- Hangs a spindle motor beside the cutting head of a small key machine and sets the tension of its belt.
- Datum: spindle axis at x -8, y 10; the head's top face is z 0.
- Head top: x -26 to 30, y -13 to 46, with M4 threads at (-17, 37) and (-4, 37).
- In the way on that face: the spindle's housing, 24 mm across on its axis, and a post 6.4 mm across at (12, 37).
- Motor: axis at (-49, 20), 42 mm across, 42 mm long, 0.3 kg, its face at z 0. It has a 17 mm boss, 2 mm high, and four M3 threads on a 30 mm circle at 45 degrees.
- Belt: pulls about 30 N toward the spindle at z 17. The motor must shift 1.5 mm either way in x.
- The head travels up and down with all this.
- Yearly need: 1,500.

A flat part is enough, since head and motor share the level z 0. It is laser-cut from 4 mm 6061 sheet, with no bends.

The motor hangs under a pad 40 x 44 mm. An arm 16 mm wide reaches over the head, behind the spindle's housing, and ends 6 mm short of the post's centre.

The arm is weakest beside its first screw hole. The belt's 30 N acts 15 mm above the plate's middle, a moment of 450 N mm; the motor's weight works against it. On the 11.5 x 4 mm left there, that is 450 / 30.7 = 15 MPa. The belt also pulls 24 mm in front of the arm's middle, which bends the arm in its own plane with 30 x 24 = 720 N mm. Across its 16 mm, less the 4.5 mm slot, that adds 720 / 167 = 4.3 MPa, and the direct push 30 / 46 = 0.7 MPa. In all it is about 20 MPa, far below what the alloy bears.

Belt tension needs no extra parts. The two M4 holes are slots with 3 mm between centres, so the whole plate slides along x and is then tightened. The motor starts 2 mm from the head's side, which leaves room for the 1.5 mm shift. A 17.3 mm hole centres the motor on its boss.

CAD program (build123d, mm):

```python
"""Motor plate."""

import math
from build123d import *

DRAFT = 1
CLEAR = {3: 3.4, 4: 4.5, 5: 5.5, 6: 6.6}
UP = (0, 0, 1)
RIGHT = (1, 0, 0)
BACK = (0, 1, 0)
SPINDLE_MOTOR_AT = (-49, 20)
MOTOR_PLATE = 4
SPINDLE_MOTOR_HOLES = [(15 * math.cos(math.radians(a)), 15 * math.sin(math.radians(a))) for a in (45, 135, 225, 315)]
MOTOR_PLATE_SCREWS = [(-17, 37), (-4, 37)]


def outline(corners):
    """A closed wire through corners (x, y) or (x, y, radius)."""
    points, bends, edges = [Vector(c[0], c[1]) for c in corners], [], []
    for k, (corner, p) in enumerate(zip(corners, points)):
        a, b = (points[k - 1] - p).normalized(), (points[(k + 1) % len(points)] - p).normalized()
        radius, half = sum(corner[2:]), math.radians(a.get_angle(b)) / 2
        leg = radius / math.tan(half)
        bends.append((p + a * leg, p + (a + b).normalized() * (radius / math.sin(half) - radius) if radius else None, p + b * leg))
    for (start, middle, end), following in zip(bends, bends[1:] + bends[:1]):
        if middle is not None:
            edges.append(Edge.make_three_point_arc(start, middle, end))
        edges.append(Edge.make_line(end, following[0]))
    return Wire(edges)


def inset(corners, by):
    """The same outline with every side moved inward."""
    points, moved = [Vector(c[0], c[1]) for c in corners], []
    turn = math.copysign(1, sum(a.cross(b).Z for a, b in zip(points, points[1:] + points[:1])))
    for k, (corner, p) in enumerate(zip(corners, points)):
        a, b = (p - points[k - 1]).normalized(), (points[(k + 1) % len(points)] - p).normalized()
        q = p + Vector(-a.Y - b.Y, a.X + b.X) * (turn * by / (1 + a.dot(b)))
        moved.append((q.X, q.Y, *(max(r - by * math.copysign(1, turn * a.cross(b).Z), 0.3) for r in corner[2:])))
    return moved


def across(axis, at):
    """The plane square to an axis: outlines on it read (y, z), (x, z) or (x, y)."""
    return {"X": Plane.YZ.offset(at), "Y": Plane.XZ.offset(-at), "Z": Plane.XY.offset(at)}[axis]


def stack(axis, *levels):
    """A ruled loft through levels (place on the axis, outline)."""
    return Solid.make_loft([across(axis, at) * outline(corners) for at, corners in levels], ruled=True)


def rise(length, draft=DRAFT):
    return abs(length) * math.tan(math.radians(draft))


def prism(axis, start, end, corners, draft=0):
    """An outline drawn along an axis; with draft it narrows toward its end."""
    if draft:
        return stack(axis, (start, corners), (end, inset(corners, rise(end - start, draft))))
    return Solid.extrude(across(axis, start) * Face(outline(corners)), across(axis, end).origin - across(axis, start).origin)


def on(way, at, spots):
    """Places on the face at that coordinate, each with its z along way, out of the face."""
    axis = "XYZ"[[abs(v) for v in way].index(1)]
    return [Plane(across(axis, at).from_local_coords(spot), x_dir=BACK if axis == "X" else RIGHT, z_dir=way).location for spot in spots]


def drill(places, d, depth):
    with Locations(*places):
        Cylinder(d / 2, depth, align=(Align.CENTER, Align.CENTER, Align.MAX), mode=Mode.SUBTRACT)


x, y = SPINDLE_MOTOR_AT
with BuildPart() as plate:
    add(prism("Z", 0, MOTOR_PLATE, [(x - 20, y - 19, 8), (x + 20, y - 19, 8), (x + 20, y + 9, 4), (6, y + 9, 3), (6, y + 25, 3), (x - 20, y + 25, 8)]))
    drill(on(UP, MOTOR_PLATE, [(x, y)]), 17.3, MOTOR_PLATE)
    drill(on(UP, MOTOR_PLATE, [(x + i, y + k) for i, k in SPINDLE_MOTOR_HOLES]), CLEAR[3], MOTOR_PLATE)
    with BuildSketch():
        with Locations(*MOTOR_PLATE_SCREWS):
            SlotCenterToCenter(3, CLEAR[4])
    extrude(amount=MOTOR_PLATE, mode=Mode.SUBTRACT)

result = plate.part
```
